A hollow float rights the vane of a pool robot, and this is its front half. Take the joint with the rear half as zero, forward positive. The rear half is a cup of 50 mm outside and 46.8 mm inside diameter, to be closed for good and watertight without glue. Just behind the joint, at -0.1 mm, lies the vane's web, with a 50.6 mm hole and two opposite notches, 24 degrees wide and 27.7 mm in radius. The web is 2.2 mm thick. A flange on the cup, 54 mm across, bears on the web's back, which is cut away by 0.6 mm behind the pips so that the web can spring. The float goes in from behind, and this half must lock it to the web by a 30 degree twist, past pips 0.55 mm high. It should add at least 3.5 g of net lift and withstand 0.2 bar, in sun and pool water. Yearly need: 30,000.

Lift, a tight joint and the lock to the vane all fall to this half. ASA stands the sun, moulds thin and welds ultrasonically to a cup of the same plastic.

The cap is 50 mm across and stands 4.8 mm forward of the joint. It displaces 9.4 ml and weighs about 5 g, so it adds 4.4 g of lift. The front wall is 1.6 mm thick. As a clamped disc of 22.2 mm radius it sees 0.75 x 0.02 x 22.2² / 1.6² = 2.9 MPa at 0.2 bar.

A spigot 1.5 mm long enters the cup and centres the two halves for welding. The weld runs round the rim outside it and is as wide as the cup's 1.6 mm wall. A flat rim would melt unevenly, and its weld couldn't be relied on to be watertight. So an unbroken ridge runs round the rim at 24.2 mm radius, in the middle of the wall, 0.4 mm high and 0.8 mm wide at its foot. Its section of 0.16 mm² melts into a film at most 0.1 mm thick across the wall.

Two opposite lugs, 22 degrees wide and 1.6 mm thick, reach to 27.4 mm radius. They pass the notches with 0.3 mm to spare, then turn over the web with 0.1 to 0.2 mm of clearance, depending on the weld's film, and snap past the pips, which catch them by at least 0.35 mm.

The model, in FreeCAD:

```python
"""Float cap. z points forward from the middle of the vane's web; the joint with the cup is at z = 1.2 (FLOAT_SEAM)."""

import math
import FreeCAD as App
import Part
from FreeCAD import Vector

VANE_WEB = 2.2
FLOAT_R = 25
FLOAT_WALL = 1.6
FLOAT_FRONT = 6
FLOAT_LUG_ANGLE = 82
FLOAT_LUG_SPAN = 22
FLOAT_LUG_R = 27.4
RIDGE_H = 0.4  # the ridge that melts in the weld; its foot is twice as wide

ORIGIN = Vector(0, 0, 0)
AXIS_Z = Vector(0, 0, 1)


def outline(*corners):
    """A face of the xz plane through corners (x, z) or (x, z, radius)."""
    points, runs = [Vector(c[0], 0, c[1]) for c in corners], []
    for k, corner in enumerate(corners):
        at = points[k]
        if len(corner) < 3:
            runs.append((at,))
            continue
        back = (points[k - 1] - at).normalize()
        on = (points[(k + 1) % len(points)] - at).normalize()
        radius, half = corner[2], back.getAngle(on) / 2
        run = radius / math.tan(half)
        middle = at + (back + on).normalize() * (radius / math.sin(half) - radius)
        runs.append((at + back * run, middle, at + on * run))
    edges = []
    for run, following in zip(runs, runs[1:] + runs[:1]):
        if len(run) > 1:
            edges.append(Part.Arc(*run).toShape())
        edges.append(Part.LineSegment(run[-1], following[0]).toShape())
    return Part.Face(Part.Wire(edges))


def turn(*corners):
    """A half section (radius, height[, corner radius]) revolved about z."""
    return outline(*corners).revolve(ORIGIN, AXIS_Z, 360)


def lug(angle):
    """A sector of a ring, centred on angle, that stands out from the rim."""
    base = Vector(0, 0, FLOAT_SEAM)
    sector = Part.makeCylinder(FLOAT_LUG_R, 1.6, base, AXIS_Z, FLOAT_LUG_SPAN)
    sector = sector.cut(Part.makeCylinder(FLOAT_R - 1, 1.6, base))
    return sector.rotated(ORIGIN, AXIS_Z, angle - FLOAT_LUG_SPAN / 2)


FLOAT_SEAM = VANE_WEB / 2 + 0.1

inner = FLOAT_R - FLOAT_WALL
cap = turn(
    (0, FLOAT_FRONT),
    (FLOAT_R - 0.1, FLOAT_FRONT, 1.5),
    (FLOAT_R, FLOAT_SEAM),
    (inner - 0.1, FLOAT_SEAM),
    (inner - 0.1, FLOAT_SEAM - 1.2),
    (inner - 0.4, FLOAT_SEAM - 1.5),
    (inner - 1.1, FLOAT_SEAM - 1.5),
    (inner - 1.2, FLOAT_FRONT - FLOAT_WALL, 0.5),
    (0, FLOAT_FRONT - FLOAT_WALL),
)
lugs = [lug(angle) for angle in (FLOAT_LUG_ANGLE, FLOAT_LUG_ANGLE + 180)]
# welding ridge, over the middle of the cup's wall
ridge_r = FLOAT_R - FLOAT_WALL / 2
ridge = turn((ridge_r + RIDGE_H, FLOAT_SEAM), (ridge_r, FLOAT_SEAM - RIDGE_H), (ridge_r - RIDGE_H, FLOAT_SEAM))

result = cap.multiFuse(lugs + [ridge]).removeSplitter()
Part.show(result)
```
